The left front arm of a spraying drone hinges in an ear on the body. The ear's top is an open grid of ribs that would fill with mud and spray; this part closes it.

- Datum: hinge station on the ear's flat top; x outward along the arm, y toward the arm's pivot, in mm.
- Ear outline: (10, -22), (10, 27), (3, 33), (-50, 41), (-30.5, -2.4), (-27.5, -39.7). The last three corners run 2 to 3 into the body's side.
- The ear has two pilot holes for 2.9 mm tapping screws at (-19, -2) and (1, -2).
- Some customers will later add a positioning mast on an 8 mm stem at (-9, -2). Until then that place must stay watertight.
- No load beyond knocks and a hose jet.
- 3,000 a year.

A lid with a raised seat suits a small two-part mould. It is PA6-GF30, 2 mm thick, and follows the ear's outline, but stays about 0.5 mm clear of the body's side so that it drops in without fitting. The edges lean 5 degrees and the corners are rounded by 2 mm.

Both screws and the mast seat lie on one line, so a single round-ended pad, 30 x 13 mm, thickens the lid to 3 mm under all three. The screw holes are 3.4 mm.

For the mast, an 11 mm boss rises to 4.5 mm. An 8 mm hole comes up from below and stops 2 mm short of the top. That skin keeps water out now, and drilling it through opens the seat later.

The model, in FreeCAD:

```python
"""Left ear cover. With the blanked seat for a positioning mast."""

from math import radians, sin, tan

import FreeCAD as App
import Part
from FreeCAD import Vector

M3_CLEAR = 3.4
EAR_PLAN = [(10, -22), (10, 27), (3, 33), (-50, 41.2), (-30.5, -2.4), (-27.5, -39.7)]
MAST_SEAT = (-9, -2)
EAR_COVER = 2
COVER_SCREWS = [(MAST_SEAT[0] + u, MAST_SEAT[1]) for u in (-10, 10)]


def slope(angle):
    return tan(radians(angle))


def drawn(outline, z, r, inset=0):
    """A counter-clockwise outline with corner radius r, then moved inward by the inset."""
    points = [Vector(x, y, z) for x, y in outline]
    corners = []
    for i, p in enumerate(points):
        back = (points[i - 1] - p).normalize()
        ahead = (points[(i + 1) % len(points)] - p).normalize()
        middle = (back + ahead).normalize()
        half = back.getAngle(ahead) / 2
        centre = p + middle * (r / sin(half))
        # The inset shrinks the outer corners and widens the inner ones
        convex = ahead.cross(back).z > 0
        radius = r - inset if convex else r + inset
        start = centre + (p + back * (r / tan(half)) - centre) * (radius / r)
        end = centre + (p + ahead * (r / tan(half)) - centre) * (radius / r)
        corners.append((start, centre - middle * radius, end))

    edges = []
    for i, (start, through, end) in enumerate(corners):
        edges.append(Part.LineSegment(corners[i - 1][2], start).toShape())
        edges.append(Part.Arc(start, through, end).toShape())
    return Part.Wire(edges)


def pad(outline, z0, z1, taper, r):
    """An outline with corner radius r, extruded from z0 to z1; it narrows toward z1 by the taper."""
    inset = (z1 - z0) * slope(taper)
    return Part.makeLoft([drawn(outline, z0, r), drawn(outline, z1, r, inset)], True, True)


def posts(centres, d, z0, z1, taper=0):
    """Round bosses or holes, d across at z0, that narrow toward z1 by the taper."""
    high = z1 - z0
    shapes = []
    for x, y in centres:
        if taper:
            shapes.append(Part.makeCone(d / 2, d / 2 - high * slope(taper), high, Vector(x, y, z0)))
        else:
            shapes.append(Part.makeCylinder(d / 2, high, Vector(x, y, z0)))
    return shapes


def slot(long, wide, z, at, inset=0):
    x, y = at
    u = (long - wide) / 2
    r = wide / 2 - inset
    a, b = Vector(x - u, y - r, z), Vector(x + u, y - r, z)
    c, d = Vector(x + u, y + r, z), Vector(x - u, y + r, z)
    return Part.Wire([
        Part.LineSegment(a, b).toShape(),
        Part.Arc(b, Vector(x + u + r, y, z), c).toShape(),
        Part.LineSegment(c, d).toShape(),
        Part.Arc(d, Vector(x - u - r, y, z), a).toShape(),
    ])


def oblong(long, wide, z0, z1, taper, at):
    """A round-ended pad."""
    inset = (z1 - z0) * slope(taper)
    return Part.makeLoft([slot(long, wide, z0, at), slot(long, wide, z1, at, inset)], True, True)


COVER_PLAN = [*EAR_PLAN[:3], (-46.3, 40.6), (-27.3, -2.4), (-24.3, -38.2)]

cover = pad(COVER_PLAN, 0, EAR_COVER, 5, 2)
cover = cover.fuse(oblong(30, 13, EAR_COVER, EAR_COVER + 1, 5, MAST_SEAT))
cover = cover.fuse(posts([MAST_SEAT], 11, EAR_COVER + 1, EAR_COVER + 2.5, 5)[0])
cover = cover.removeSplitter()
for hole in posts([MAST_SEAT], 8, 0, 2.5, 5) + posts(COVER_SCREWS, M3_CLEAR, 0, EAR_COVER + 1):
    cover = cover.cut(hole)

result = cover.removeSplitter()
Part.show(result)
```
